On a weatherproof camera turntable, 140 mm across, each side has an upright plate with machinery outside it. One cover design must enclose either side. Distances are out from the pan axis; heights are from the tilt axis.

- The plate's outer face is at 44. It is 76 wide, from 55 below to 30 above, with sloping shoulders and M3 threads at (±33, −1) and (±33, −44).
- Left side: a flat motor, 26 across, centred 27 below, reaches out to 65. Its mounting plate, 47 wide, runs from 50 below to 6 above and, with its screw heads, out to 48. A stop pin swings at 17.5 radius out to 46.5.
- Right side: an upright motor, 20 across, with its axis at 55, stands from the turntable up to 13 below. A cable coils round the tilt axis, 12.4 in radius, out to 60.4. A switch with an 8 mm nut, 22 to the rear and 21 below, stands out to 52.
- Nothing may overhang the turntable's edge.
- Rain, sun and knocks from branches.

Make ten a year.

The turntable's edge sets the outside: a cylinder of 70 mm radius about the pan axis, with the upper part sloping inward as a cone. Seen from the side, the cover has the plate's own outline.

Within that, both motors reach 65 mm, so the deepest pocket goes to 66 and is 28 mm wide. It leaves 4 mm of wall in the middle and 2.6 mm at its edges. A wider pocket to 61 mm gives room for the motor's plate and the leads, and its raised middle, up to 14 mm above the axis, clears the coiled cable. A shallow one to 48 mm clears the stop pin. The pockets run out at the bottom, so the cover slides on sideways over the upright motor.

I mill it from solid 6061-T6 and anodise it black. Ten a year don't justify a mould, and metal this thick takes knocks.

The four screw heads sit in 6 mm recesses, on seats 56 mm out, so M3 × 16 screws reach 4 mm into the plate. On seats 59 mm out, with M3 × 20 screws, the cap heads would end 62 mm out, and their outer edges would overhang the turntable by 1.4 mm, where a branch can catch them. On these seats the heads end 59 mm out and stay within 69 mm of the pan axis.

The part in OpenSCAD (millimetres):

```openscad
// Cheek cover. From the tilt axis where it crosses the pan axis: the outside is turned about the pan axis.

$fn = 96;

CLEAR_3 = 3.4;
PLATTER_D = 140;
TILT_H = 55;
CHEEK_X = 39;
CHEEK_T = 5;
CHEEK_W = 76;
CHEEK_TOP = [13, 30];
CHEEK_SHOULDER = 8;
CHEEK_SCREWS = [for (s = [1, -1], y = [-1, -44]) [s * 33, y]];
CHEEK_OUT_X = CHEEK_X + CHEEK_T;
CHEEK_SEAT_X = 56;  // the seats keep the screws' heads within the platter's edge
CHEEK_CONE = 16;
CHEEK_ROOMS = [[44, 21, 48], [56, 10, 61], [28, 14, 61], [28, 9, 66]];  // width, top, reach
CHEEK_ROOM_R = 5.5;

r = PLATTER_D / 2;
top = CHEEK_TOP[1];
eps = 0.01;

function heading(a, b) = atan2(b[1] - a[1], b[0] - a[0]);

// Arc that rounds the corner b of an anticlockwise outline, between its neighbours a and c.
function rounded(a, b, c, radius, steps = 24) =
    let (
        from = heading(a, b),
        turn = heading(b, c) - from,
        inward = from + turn / 2 + 90,
        centre = b + radius / cos(turn / 2) * [cos(inward), sin(inward)]
    )
    [for (i = [0:steps])
        let (angle = from - 90 + turn * i / steps)
        centre + radius * [cos(angle), sin(angle)]];

module cheek_outline() {
    foot = [CHEEK_W / 2, -TILT_H];
    shoulder = [CHEEK_W / 2, CHEEK_SHOULDER];
    half = concat(
        [foot],
        rounded(foot, shoulder, CHEEK_TOP, 14),
        rounded(shoulder, CHEEK_TOP, [-CHEEK_TOP[0], top], 5)
    );
    polygon(concat(half, [for (i = [len(half) - 1:-1:0]) [-half[i][0], half[i][1]]]));
}

module turned() {
    rotate([-90, 0, 0])
        rotate_extrude($fn = 360)
            polygon([
                [0, -TILT_H - 1],
                [r, -TILT_H - 1],
                [r, top - CHEEK_CONE],
                [r - CHEEK_CONE - 1, top + 1],
                [0, top + 1]
            ]);
}

module room(width, high, reach) {
    translate([-width / 2, high - 2 * TILT_H, CHEEK_OUT_X - eps])
        linear_extrude(reach - CHEEK_OUT_X + eps)
            offset(r = CHEEK_ROOM_R)
                offset(delta = -CHEEK_ROOM_R)
                    square([width, 2 * TILT_H]);
}

module cover() {
    difference() {
        intersection() {
            turned();
            translate([0, 0, CHEEK_OUT_X])
                linear_extrude(r)
                    cheek_outline();
        }
        for (size = CHEEK_ROOMS)
            room(size[0], size[1], size[2]);
        for (p = CHEEK_SCREWS)
            translate(p) {
                translate([0, 0, CHEEK_SEAT_X])
                    cylinder(d = 6, h = r - CHEEK_SEAT_X);
                cylinder(d = CLEAR_3, h = r);
            }
    }
}

cover();
```
